Please design the housing for a scanner's mirror spindle. The spindle spins at 6,000 rpm and weighs about 10 g with its mirror. The fork that carries the housing turns at 5 rev/s inside a sealed dome.

Measure outward along the spindle from the scan centre, in mm. The fork's cheek lies from 14 to 19 and has a 20 mm bore. An M2 set screw enters it from the front at 16.5, and its tip stops 9 from the axis. The spindle has a 4 mm journal with a shoulder at 14, and runs in two 4 x 9 x 4 ball bearings whose outer rings have a 6.1 bore. The motor's stator, 20.96 across, lies from 27 to 31, with windings 1 longer at each end; its leads must get out sideways. An encoder reader of 3.4 x 3 is bonded at 14, centred 7.2 from the axis.

All of it must turn inside a sphere of 36 radius. Yearly need: 200.

Mirror wobble shows directly in the scan, so the two bearing seats and the pilot in the fork must share one axis. I turn the housing from 6061-T6 and cut all three in one chucking, from the pilot's end. The outer seat lies behind the shoulder between the bearings, so a back-boring bar cuts it through the shoulder's bore. The stator's bore follows from the other end.

The pilot is 19.97 mm, which slides into the cheek. The body outside is 25 mm across and ends at 32.5, where its chamfered corner is 34.6 mm from the scan centre, inside the sphere.

The bearings start at 14 and 21, so their centres are 7 mm apart. Between them a 3 mm shoulder with a 7.6 mm bore touches only the outer rings. The seats are 9.02 mm: the bearings slide in and are bonded, and no pressing force goes through the balls.

The stator sits in a 21 mm bore against a step at 27. A 3 mm side hole at 25.6 lets its leads out. A shallow 2.05 mm hole in the pilot takes the set screw's tip, which fixes the angle.

The part in CadQuery (millimetres):

```python
"""Mirror housing. The origin is the scan centre, z runs outward along the spindle, and the front is -x."""

import cadquery as cq

SMALL_BEARING = (4, 9, 4)
SMALL_SHOULDER_D = 7.6
BOND = 0.02
YOKE_CHEEK_X = (14, 19)
YOKE_R = 13
YOKE_BORE = 20
BARREL_D, BARREL_END, BARREL_BORE, BARREL_PLAY, SPINDLE_BEARINGS = 25, 32.5, 21, 0.03, (14, 21)  # along the mirror axis
CLOCK_X, CLOCK_SCREW_L, CLOCK_HOLE_D = sum(YOKE_CHEEK_X) / 2, 4, 2.05  # the set screw that fixes the housing's angle
MIRROR_MOTOR_X = (27, 31)
WIRE_HOLE_D = 3
BARREL_WIRE_X = 25.6


def barrel_outside():
    """A pilot that slips into a cheek of the yoke, and the body outside it; z runs along the mirror axis."""
    pilot, r = (YOKE_BORE - BARREL_PLAY) / 2, BARREL_D / 2
    return [(pilot - 0.3, YOKE_CHEEK_X[0]), (pilot, YOKE_CHEEK_X[0] + 0.3), (pilot, YOKE_CHEEK_X[1]), (r, YOKE_CHEEK_X[1]), (r, BARREL_END - 0.5), (r - 0.5, BARREL_END)]


def mirror_housing_profile():
    seat, wide, bore = (SMALL_BEARING[1] + BOND) / 2, SMALL_BEARING[2], BARREL_BORE / 2
    first, second = SPINDLE_BEARINGS
    return barrel_outside() + [(bore, BARREL_END), (bore, MIRROR_MOTOR_X[0]), (bore - 0.5, MIRROR_MOTOR_X[0]), (bore - 0.5, second + wide - 1), (seat, second + wide - 1), (seat, second),
                               (SMALL_SHOULDER_D / 2, second), (SMALL_SHOULDER_D / 2, first + wide), (seat, first + wide), (seat, first)]


CLOCK_FLOOR_R = YOKE_R - CLOCK_SCREW_L
profile = mirror_housing_profile()
hand = -1

wire_hole = cq.Workplane("XZ", origin=(0, 0, BARREL_WIRE_X)).circle(WIRE_HOLE_D / 2).extrude(-hand * BARREL_D)
clock_hole = (
    cq.Workplane("YZ", origin=(hand * CLOCK_FLOOR_R, 0, CLOCK_X))
    .circle(CLOCK_HOLE_D / 2)
    .extrude(hand * (BARREL_D - CLOCK_FLOOR_R))
)

result = (
    cq.Workplane("XZ")
    .polyline(profile)
    .close()
    .revolve(360, (0, 0, 0), (0, 1, 0))
    .cut(wire_hole)
    .cut(clock_hole)
)
```
